An owner opens a pool cleaner by this nut to clear its valve. It clamps the valve's carrier and traps a hose pipe that must keep turning. Heights are from the shoulder on the body under the nut.

- Body: right-hand round thread, 44 mm over the crests and 42 at the root, 3 mm pitch, 2.5 turns from 4.5 up; top face at 14.
- O-ring 42 x 1.5 in a groove 42.2 mm across, from 0 to 2.3. It should brake the nut and keep grit out.
- Carrier: a brim 41.6 mm across, from 14 to 16, to be clamped on the body.
- Washer: 39 mm across, from 16 to 18, loose.
- Hose pipe: flange 39.6 mm across, from 18 to 21, with a barrel of 36.4 mm above. It needs about 0.5 mm of end play.
- A 100 N tug pulls the hose pipe upward.
- Worked by wet hands, without tools.
- Chlorine, sun, 0 to 45 °C.
- 40,000 a year.

The nut has to clamp one part and leave the next one free, so it has two inner steps. A shoulder at 16 presses the carrier's brim on the body. A lip at 21.5 traps the hose pipe's flange with 0.5 mm of play. Inside the lip's chamfer and the flange's rounded edge they touch over about 0.75 mm a side, so 100 N bears on some 90 mm², or 1.1 MPa.

The nut is moulded in PP. Its round thread is about 1 mm deep, a strain of roughly 5%, so it strips off a plain core while warm and needs no unscrewing mould. The nut's lower edge stands 0.5 mm above the body's shoulder, so the brim is clamped before the nut can bottom.

The mouth is 44.5 mm across over the O-ring and squeezes its 1.5 mm cord to about 1.15 mm. Six ribs, 3 mm wide and 0.8 mm proud, give wet fingers a hold.

CAD program (build123d, mm):

```python
"""Hand nut. Its inner shoulder clamps the cartridge's brim on the body's stub, and leaves the swivel its play."""

import math
from build123d import *

DRAFT = 1
CORE_DRAFT = 0.6
FIT = 0.15  # play a side between mouldings
THREAD_D, PITCH, THREAD_DEPTH, FLANK, CREST_R, TURNS, THREAD_Z = 44, 3, 1, 35, 0.6, 2.5, 4.5
STUB_LEN = 14
SEAL_W = 2.3
BRIM_T = 2
WASHER_T = 2
SWIVEL_R = 19.8
SWIVEL_T = 3
SWIVEL_PLAY = 0.5
OUTER_STEP_R = 18.2
NUT_R, NUT_LEN, NUT_GAP, CROWN_R, CROWN_LEN = 24.3, 24, 0.5, 22.4, 5.5
NUT_RIBS, NUT_RIB_W, NUT_RIB_R, NUT_RIB_TURN = 6, 3, 25.1, 15


def rounded(corners, plane=Plane.XY):
    """A closed outline through corners (u, v) or (u, v, radius)."""
    with BuildSketch() as sketch:
        with BuildLine():
            FilletPolyline([c[:2] for c in corners], radius=[c[2] if len(c) > 2 else 0 for c in corners], close=True)
        make_face()
    face = sketch.face()
    return plane * (face if face.normal_at().Z > 0 else -face)


def section(corners):
    """Half a section through the z axis, to revolve."""
    return rounded(corners, Plane.XZ)


def tapered(face, start, end, angle=DRAFT):
    """A drafted prism: the outline lies at z = start and shrinks toward z = end."""
    way = math.copysign(1, end - start)
    with BuildPart() as prism:
        extrude(Pos(0, 0, start) * face, abs(end - start), dir=(0, 0, way))
        draft(prism.faces().filter_by(lambda f: abs(f.normal_at().Z) < 0.5), Plane((0, 0, start), z_dir=(0, 0, way)), angle)
    return prism.part


def thread(start, turns, play=0.0):
    """The hand nut's right-hand thread, in half turns. Round and shallow as on a jar's cap, since it is stripped off its core"""
    crest, round_r, flank = THREAD_D / 2 + play, CREST_R + play, math.radians(FLANK)
    root, apex = THREAD_D / 2 - THREAD_DEPTH - 0.3, crest - round_r + round_r / math.sin(flank)
    foot = (apex - root) * math.tan(flank)
    with BuildPart() as turn:
        with BuildLine() as path:
            Helix(PITCH, PITCH / 2, crest)
        sweep(section([(root, -foot), (apex, 0, round_r), (root, foot)]), path.line, is_frenet=True)
    return [Pos(0, 0, start + k * PITCH / 2) * Rot(0, 0, 180 * k) * turn.part for k in range(round(2 * turns))]


seat, grip = STUB_LEN + BRIM_T, NUT_LEN - CROWN_LEN
lip, cup = seat + WASHER_T + SWIVEL_T + SWIVEL_PLAY, SWIVEL_R + FIT
bore, mouth = THREAD_D / 2 - THREAD_DEPTH + FIT, THREAD_D / 2 + FIT + 0.1
rib = tapered(rounded([(x * NUT_RIB_W / 2, y * NUT_RIB_W / 2, 1) for x, y in ((1, 1), (-1, 1), (-1, -1), (1, -1))]), NUT_GAP, grip - 0.6, CORE_DRAFT)
seal_seat = [(mouth + 0.4, NUT_GAP), (mouth + 0.03, NUT_GAP + 0.4), (mouth - 0.03, SEAL_W + 1)]
thread_bore = [(bore + 0.15, SEAL_W + 1.8), (bore, seat), (cup + 0.07, seat), (cup, lip)]
neck = [(OUTER_STEP_R + FIT + 0.4, lip), (OUTER_STEP_R + FIT + 0.05, lip + 0.4), (OUTER_STEP_R + FIT, NUT_LEN)]
with BuildPart() as nut:
    revolve(section([(0, NUT_GAP), (NUT_R, NUT_GAP, 0.4), (NUT_R - 0.25, grip, 0.5), (CROWN_R, grip), (CROWN_R - 0.1, NUT_LEN, 0.6), (0, NUT_LEN)]), Axis.Z)
    with PolarLocations(NUT_RIB_R - NUT_RIB_W / 2, NUT_RIBS, NUT_RIB_TURN):
        add(rib)
    revolve(section([(0, NUT_GAP), *seal_seat, *thread_bore, *neck, (0, NUT_LEN)]), Axis.Z, mode=Mode.SUBTRACT)
    add(thread(THREAD_Z - PITCH, TURNS + 1.5, FIT), mode=Mode.SUBTRACT)

result = nut.part
```
